- Ends a robot's upper-arm tube and carries two ball studs, from which a pair of forearm rods hangs.
- Datum: the shoulder axis; x along the tube, y down, z across.
- Tube: 50 mm outside, 45 inside, ending at x = 243, with a notch 4.02 mm wide on its +z side to set the angle.
- Studs: on one line across at x = 278, y = 41, with M6 threads 12 mm long. Their collars seat at z = ±28, facing outward.
- A 13 mm spring crosses between the rods, 29 mm from the ball line; the rods fold back to 38° from the tube.
- Each ball: up to 440 N across its stud, 16 mm out from the seat.
- Moves fast, so light; dust and splashes.
- Yearly need: 300.

The ball line has to be parallel to the shoulder and stay so, so I want tube spigot and stud seats in one piece. It is milled from 6061, standing on its end for the spigot and turned for the tongue.

The spigot is 40 mm long and 44.85 mm across, leaving 0.15 mm for glue, and bored to 38 mm. A hole for a 4 mm pin fits the tube's notch and sets the ball line's angle.

A tongue 56 mm wide hangs down to y = 47. It ends 6 mm below the ball line, so the spring passes under it when the rods fold back. At the studs it is about 14 mm thick along x. The threads set that, not strength: 880 N acting 13 mm below the round body gives only about 4 MPa where the tongue leaves it. The M6 threads run 14 mm deep from each side and leave solid metal between them. The back slopes at 15° and is rounded at the top.

CAD program (CadQuery, mm):

```python
"""Elbow."""

import math
import cadquery as cq

ARM_L, ARM_DROP = 278, 41  # elbow balls: along the tube, and under its axis
LEAD = 0.5  # lead-in on bores and spigots
PITCH = {3: 0.5, 4: 0.7, 5: 0.8, 6: 1, 8: 1.25, 12: 1.75}  # ISO 261
TAP_DRILL = {3: 2.5, 4: 3.3, 5: 4.2, 6: 5, 8: 6.8, 12: 10.2}
HUB_D = 56
ARM_TUBE_BORE = 45
GLUE_GAP, ARM_SPIGOT_L, ARM_SPIGOT_BORE = 0.15, 40, 38  # on the diameter
ARM_PIN_D = 4
ELBOW_X, ELBOW_BOTTOM, ELBOW_TOP_R, ELBOW_TIP_R = 243, 47, 12, 2
ELBOW_BACK_X, ELBOW_BACK_SLOPE, ELBOW_INNER_X, ELBOW_INNER_SLOPE = 273, 15, 249, 27  # at the tube's axis
ELBOW_HOLLOW_X = 252
SEAT_T = HUB_D / 2  # the faces that the ball studs seat on
STUD_THREAD = 6
STUD_HOLE_DEPTH = 14


def tan(angle):
    return math.tan(math.radians(angle))


def bore(point, z, diameter, depth):
    """A hole's body, from a face at z; a negative depth goes down."""
    return cq.Workplane("XY", origin=(*point, z)).circle(diameter / 2).extrude(depth)


def drilled_depth(thread, depth):
    return depth + 3 * PITCH[thread]


ARM_SPIGOT_D = ARM_TUBE_BORE - GLUE_GAP
ELBOW_TUBE_PIN = (ELBOW_X - ARM_PIN_D, 0)


def along_arm(x):
    return cq.Workplane("YZ", origin=(x, 0, 0))


def elbow_side(inner_x=ELBOW_INNER_X, slope=ELBOW_INNER_SLOPE):
    """The elbow's outline from the side, behind a face at inner_x, as a block."""
    back = lambda y: (ELBOW_BACK_X + y * tan(ELBOW_BACK_SLOPE), y)
    inner = lambda y: (inner_x + y * tan(slope), y)
    top = -HUB_D / 2 - 0.2
    return (
        cq.Workplane("XY", origin=(0, 0, -SEAT_T - 1))
        .polyline([inner(top), back(top), back(ELBOW_BOTTOM), inner(ELBOW_BOTTOM)])
        .close()
        .extrude(2 * (SEAT_T + 1))
        .edges("|Z and <Y")
        .edges(">X")
        .fillet(ELBOW_TOP_R)
        .edges("|Z and >Y")
        .fillet(ELBOW_TIP_R)
    )


tip, length = ELBOW_X - ARM_SPIGOT_L, ARM_L - ELBOW_X + ELBOW_BOTTOM
spigot = along_arm(tip).circle(ARM_SPIGOT_D / 2).extrude(ARM_SPIGOT_L).faces("<X").edges().chamfer(LEAD)
elbow = (
    along_arm(ELBOW_X)  # the tongue
    .rect(ELBOW_BOTTOM, HUB_D, centered=(False, True))
    .extrude(length)
    .intersect(elbow_side())
    .union(along_arm(ELBOW_X).circle(HUB_D / 2).extrude(length))
    .intersect(elbow_side(tip, 0))
    .union(spigot)
    .cut(along_arm(tip).circle(ARM_SPIGOT_BORE / 2).extrude(ELBOW_HOLLOW_X - tip))
)
for side in (1, -1):
    stud = (ARM_L, ARM_DROP), side * SEAT_T
    elbow = elbow.cut(bore(*stud, STUD_THREAD, -side * STUD_HOLE_DEPTH))
    elbow = elbow.cut(bore(*stud, TAP_DRILL[STUD_THREAD], -side * drilled_depth(STUD_THREAD, STUD_HOLE_DEPTH)))
elbow = elbow.cut(bore(ELBOW_TUBE_PIN, SEAT_T, ARM_PIN_D, -SEAT_T))

result = elbow
```
